We need the two side walls of the welded pedestal under a welding robot, 600 a year. Datum: the robot's vertical axis, in the top face of the pedestal; x points forward.

- Top plate: 20 mm thick, from x = −275 to 316, edges at y = ±282
- Floor plate: upper face at z = −238
- Front plate: covers the front edges of the walls. Its inner face drops at 45° from (316, −4) to (414, −102), then runs straight down, with a 10 mm inside bend.
- Back plate: 6 mm thick, fits between the walls, rear face at x = −275

The outer faces finish flush with the top plate. The robot can twist the pedestal with 4 kNm if it runs into its end stop. Hands touch the rear edge. Indoor workshop, painted after welding.

The neighbours set the outline, so what remains is the thickness and one drawing for both hands.

I take 6 mm S235, laser cut flat. The closed box is about 680 × 560 mm. A twist of 4 kNm puts 4,000,000 / (2 × 680 × 560 × 6) = 0.9 MPa of shear into the walls. Strength would allow thinner sheet, but 6 mm matches the back plate at the corner weld and stays flat more easily beside a 20 mm plate. One wall weighs about 6.9 kg, so one person can place it.

In front of the top plate the wall rises to z = −4 and closes the corner behind the sloping front. The knee has the 10 mm radius of the bend, so the gap stays even for welding.

The rear edge is broken by 0.4 mm on both faces. The plate then has no inside or outside and fits left or right.

CAD program (FreeCAD, mm):

```python
"""Pedestal side, drawn lying flat: x is the brief's x, y is the brief's z (up), and the thickness runs along z from 0."""

import math
import FreeCAD as App
import Part
from FreeCAD import Vector

PEDESTAL_H = 250
EDGE_BREAK = 0.4  # on the cut edges that a hand meets, of pieces too large to tumble

PED_BACK = -275
PED_FRONT = 316
PED_TOP = 20
PED_WALL = 6
PED_FOOT = 12
PED_NOSE, PED_SLOPE, PED_BEND = 420, 45, 10


def front_line(depth):
    """The front plate's section, so deep under its outer face: top of the slope, knee and bottom."""
    slope = math.radians(PED_SLOPE)
    top = Vector(PED_FRONT + (PED_WALL - depth) * math.sin(slope), -depth * math.cos(slope), 0)
    knee = Vector(PED_NOSE - depth, top.y - (PED_NOSE - depth - top.x) * math.tan(slope), 0)
    return [top, knee, Vector(PED_NOSE - depth, PED_FOOT - PEDESTAL_H, 0)]


top, knee, bottom = front_line(PED_WALL)
points = [
    Vector(PED_BACK, -PED_TOP, 0),
    Vector(PED_FRONT, -PED_TOP, 0),
    top,
    knee,
    bottom,
    Vector(PED_BACK, bottom.y, 0),
]
side = Part.Face(Part.makePolygon(points + points[:1])).extrude(Vector(0, 0, PED_WALL))

# the bend at the knee
knee_middle = knee + Vector(0, 0, PED_WALL / 2)
side = side.makeFillet(PED_BEND, [e for e in side.Edges if e.CenterOfMass.distanceToPoint(knee_middle) < 0.001])

# the two long edges at the back
back_edges = [e for e in side.Edges if abs(e.CenterOfMass.x - PED_BACK) < 0.001 and e.Length > 2 * PED_WALL]
side = side.makeChamfer(EDGE_BREAK, back_edges)

result = side
Part.show(result)
```
